On a feed tub, a 6 kN electric actuator swings a knife into the ration. Its rear eye, 12 mm thick, turns on a 12 mm shoulder screw that two equal lugs hold, one each side. The screw's axis lies 90 mm off the tub's 6 mm steel wall, which is straight in the up-and-down direction here. The actuator points down along the wall, 13° outwards, and pushes back up on the lugs; each takes 3 kN. From 34 mm beyond the screw its body is 76 mm wide, so the lugs must end before that. There are two knives to a vehicle, which makes 160 lugs a year. Rain and silage juice reach them.

Each lug is an 8 mm S355 plate, laser-cut and welded on edge to the wall. With a 14 mm gap for the 12 mm eye, two such plates add up to 30 mm, a stock shoulder length.

The thin wall matters more than the lug. The push acts up the wall at 90 mm from it, so the foot is 130 mm long and reaches 110 mm above the screw, where the lug presses into the wall. Bending at the foot is then 3,000 × 0.97 × 90 / 22,500, about 12 MPa, and the weld spreads the force over a long line.

The plate tapers to 45 mm at its outer end. The 12.3 mm hole keeps at least 13.8 mm of steel to the edge, and bearing pressure is 31 MPa. The lower edge stays 20 mm below the screw, clear of the actuator's body, and the free corners have 15 mm radii.

The model, in OpenSCAD:

```openscad
// Actuator lug.

$fn = 96;

SMALL_HOLE = 12.3;
SMALL_LUG_T = 8;
KNIFE_OFF = 50;
KNIFE_ANCHOR = [40, 490];
CORNER_R = 15;
eps = 0.01;

wall = -KNIFE_OFF - KNIFE_ANCHOR[0];

// Rounded at the free end, with sharp corners at the wall.
module outline() {
    hull() {
        offset(r = CORNER_R)
            offset(delta = -CORNER_R)
                polygon([[wall, -20], [20, -20], [20, 25], [wall, 110]]);
        polygon([[wall, -20], [0, 0], [wall, 110]]);
    }
}

module actuator_lug() {
    difference() {
        linear_extrude(SMALL_LUG_T)
            outline();
        translate([0, 0, -eps])
            cylinder(d = SMALL_HOLE, h = SMALL_LUG_T + 2 * eps);
    }
}

actuator_lug();
```
